The carrying strap hooks onto a ring at each side of the splicer. That makes two a machine, 3,000 a year.

Each ring hangs in a cast lug, through a horizontal eye that tapers from 2.9 to 2.3 mm. Measure from the middle of the eye's axis. The lug is 7.5 mm wide along that axis and reaches 2.2 mm below it and 5 mm above. The case wall is 4.8 mm behind it. A rubber bumper leaves a gap 15 mm wide for the ring, from 1.5 mm above the axis to 1 mm below; under that it's open.

The ring must swing freely in the eye, and the lug can't be taken apart to fit it. The strap points have to hold four times the machine's 1.91 kg, which is 75 N; allow 40 N a side. It lives outdoors, in rain and from -10 to 50 °C.

A closed ring could not be threaded into a one-piece lug, so this is a bent wire whose two ends enter the eye from either side and stop 0.4 mm apart inside it. Stainless 304 needs no coating that the lug would rub off.

The shape is a triangle. Its straight top, 8.6 mm long, spans the 7.5 mm lug before the bends begin, and its point keeps the strap central. Bends of 2 mm radius bring the width to 14.1 mm, which passes the 15 mm gap. Below the lug 6.4 mm stays open for the strap's hook. When the machine is carried, the strap turns the ring up, where the lug takes more of the room: the inside of the point is 8.6 mm from the axis and the eye's play adds 0.4 mm, so 8.6 + 0.4 - 5 = 4 mm stays open. The hook must be thinner than that.

The pull draws both legs inward, so it closes the joint and no weld is needed. Half the load acts at the lug's edge, 3.8 mm off centre: 20 x 3.8 = 76 N mm at the point. In 1.5 mm wire that is 76 / 0.33 = 230 MPa, and a little over 300 MPa inside the bend, which cold-drawn wire takes.

The part in build123d (millimetres):

```python
"""Strap ring."""

from functools import cache
from build123d import *

RING_WIRE = 1.5
RING_PATH, RING_BEND = [(0.2, 0), (8.5, 0), (0, -10.5), (-8.5, 0), (-0.2, 0)], 2.0


@cache
def make_strap_ring():
    """A triangle of wire whose ends face each other inside the lug, 0.4 apart."""
    with BuildPart() as p:
        with BuildLine(Plane.YZ) as path:
            FilletPolyline(*RING_PATH, radius=RING_BEND)
        with BuildSketch(Plane(path.line @ 0, z_dir=path.line % 0)):
            Circle(RING_WIRE / 2)
        sweep()
    return p.part


result = make_strap_ring()
```
